Twenty magnets of 5.9 g, in two rows of ten with their centres of mass 21 mm from the axis, must stay on a motor's rotor at 6,000 rpm even if their glue fails. Over the magnets the rotor measures 46.2 mm; counted from its front end, they lie between 1.5 and 44.5 mm, with end plates of 46.3 mm from 0 to 1.5 and from 44.5 to 46. The part is pushed on from behind, must not short-circuit the magnets' flux, and turns in a 48 mm stator bore with at least 0.4 mm free all round. The need is 50,000 a year.

Every tenth of wall widens the magnetic gap, so the wall should be as thin as can be handled. One row pulls with 0.059 x 628² x 0.021 / 2π = 78 N on a wall of 0.3 x 21 mm, about 12 MPa. Strength would allow less than 0.3 mm, but the sleeve has to be pushed over twenty magnets without buckling.

I take drawn tube of 304, which is practically non-magnetic once annealed, 47 mm outside and 46.4 inside. That leaves 0.5 mm to the stator and 0.1 mm for glue over the magnets.

A lathe parts it off at 46 mm, so it covers both end plates. The front end, which goes on first, is opened by 0.15 mm a side over 0.6 mm. This thinned edge ends up over a plate, not over a magnet.

The model, in build123d:

```python
"""Rotor sleeve, from its rear end: z runs toward the front end, which goes on first and has a lead-in."""

from build123d import *

SHEET, SHEETS = 0.5, 86  # steel sheets of the rotor's core, which fills the 43 mm between the end plates
STACK = SHEET * SHEETS
STATOR_ID = 48
AIR_GAP, SLEEVE_T, SLEEVE_LEAD = 0.5, 0.3, (0.15, 0.6)
ROTOR_D = STATOR_ID - 2 * AIR_GAP
BALANCE_T = 1.5


def section(points):
    """A half section of (radius, z) points, to revolve about z."""
    with BuildSketch(Plane.XZ) as half:
        with BuildLine():
            Polyline(*points, close=True)
        make_face()
    return half.sketch


outside, inside, length = ROTOR_D / 2, ROTOR_D / 2 - SLEEVE_T, STACK + 2 * BALANCE_T
with BuildPart() as sleeve:
    revolve(section([(inside, 0), (outside, 0), (outside, length), (inside + SLEEVE_LEAD[0], length), (inside, length - SLEEVE_LEAD[1])]), Axis.Z)

result = sleeve.part
```
